Both pods of a drone have removable noses. One is pulled off by hand; the other carries a compass and is screwed on. Each pod needs a flat frame on its front face that locates either nose, so that one piece serves both. 100 a year.

Datum: pod axis; x across, y to the back.
- The pod's front is an oval, 58 to each side, 38 to the belly and 52 to the back.
- Each nose has a recess 4.7 mm inside that oval and takes a 4 mm plate.
- The equipment tray's tongue, 68 wide, comes through the frame with its underside at y = -16. The tray is fixed in the pod first, and its tongue must locate the frame sideways and, with its underside, in y.
- Leads pass above the tongue, up to y = 25.
- Hand-held nose: 6 x 3 magnets at (±46, -12) and (±42, 24).
- Screwed nose: M3 screws at (±29, 5).
- The heaviest nose weighs 250 g.

Everything here lies in one plane, so I cut it by laser from 4 mm plywood. It needs no tool, glues well and is non-magnetic near the compass.

The outline lies 5 mm inside the pod's oval, which gives each nose 0.3 mm of play as it slides on. A window 68.6 mm wide and 44 mm high fits round the tray's tongue, again with 0.3 mm, so tray and nose line up through the same piece. The rest of the window passes the leads.

The screws fall inside the window. Two rounded ears, 9 mm wide, reach in from its sides to carry their 3.4 mm holes. The four magnets sit in 6.2 mm holes in the solid rim. Cutting both patterns in every frame means one part to stock.

CAD program (CadQuery, mm):

```python
"""Nose frame. Spigot for either nose; the tray's tongue locates it"""

import math
import cadquery as cq

SEAM = 0.3  # play round the tray's tongue
BOND = 0.2
TAIL = 113
NOSE_SEAM = 494
POD_ROWS = [(TAIL, 22, 6, 34), (117, 27.5, 9, 37), (124, 31, 11.5, 38.5), (137, 36, 15.5, 40), (160, 45, 23, 43), (200, 58, 34, 48), (230, 64.5, 39.5, 51),
            (260, 69, 42, 53), (330, 72, 42, 55), (395, 71.5, 42, 55), (430, 69, 42, 55), (470, 63, 40.5, 54), (NOSE_SEAM, 58, 38, 52)]
FULLNESS = (2.8, 2.3)  # of belly and back; 2 is an ellipse
LEDGE = -16
FRAME_T = 4
FRAME_FRONT = NOSE_SEAM + FRAME_T
TRAY = [(13, 170), (35, 186), (37, 217), (47, 227), (47, 444), (34, 462), (34, FRAME_FRONT)]
MAGNET_D = 6
NOSE_MAGNETS = ((46, -12), (42, 24))  # only for the nose that is pulled off by hand
NOSE_SCREW, NOSE_EAR = (29, 5), 9  # the screwed nose carries the compass, so its two screws are brass
FRAME_INSET, FRAME_WINDOW = 5, (2 * (TRAY[-1][0] + SEAM), 44)


def both(points):
    """Points with their mirror images across the middle."""
    return [(side * x, v) for x, v in points for side in (1, -1)]


def oval(half, belly, back):
    """Points round a pod's section."""
    points = []
    for k in range(24):
        across, high = math.sin(k * math.pi / 12), math.cos(k * math.pi / 12)
        depth, full = (back, FULLNESS[1]) if high > 0 else (belly, FULLNESS[0])
        swell = (abs(across) ** full + abs(high) ** full) ** (-1 / full)
        points.append((half * across * swell, depth * high * swell))
    return points


window = (
    cq.Workplane("XY")
    .center(0, LEDGE - SEAM + FRAME_WINDOW[1] / 2)
    .rect(*FRAME_WINDOW)
    .extrude(FRAME_T)
    .edges("|Z")
    .fillet(0.5)
)

ears = (
    cq.Workplane("XY")
    .pushPoints(both([(NOSE_SCREW[0] + NOSE_EAR, NOSE_SCREW[1])]))
    .slot2D(3 * NOSE_EAR, NOSE_EAR)
    .extrude(FRAME_T)
)

frame = (
    cq.Workplane("XY")
    .spline(
        oval(*(v - FRAME_INSET for v in POD_ROWS[-1][1:])),
        periodic=True,
        parameters=list(range(25)),
        makeWire=True,
    )
    .extrude(FRAME_T)
    .cut(window)
    .union(ears)
    .faces(">Z")
    .workplane(origin=(0, 0, FRAME_T))
    .pushPoints(both([NOSE_SCREW]))
    .hole(2 * 1.7)
    .pushPoints(both(NOSE_MAGNETS))
    .hole(MAGNET_D + BOND)
)

result = frame
```
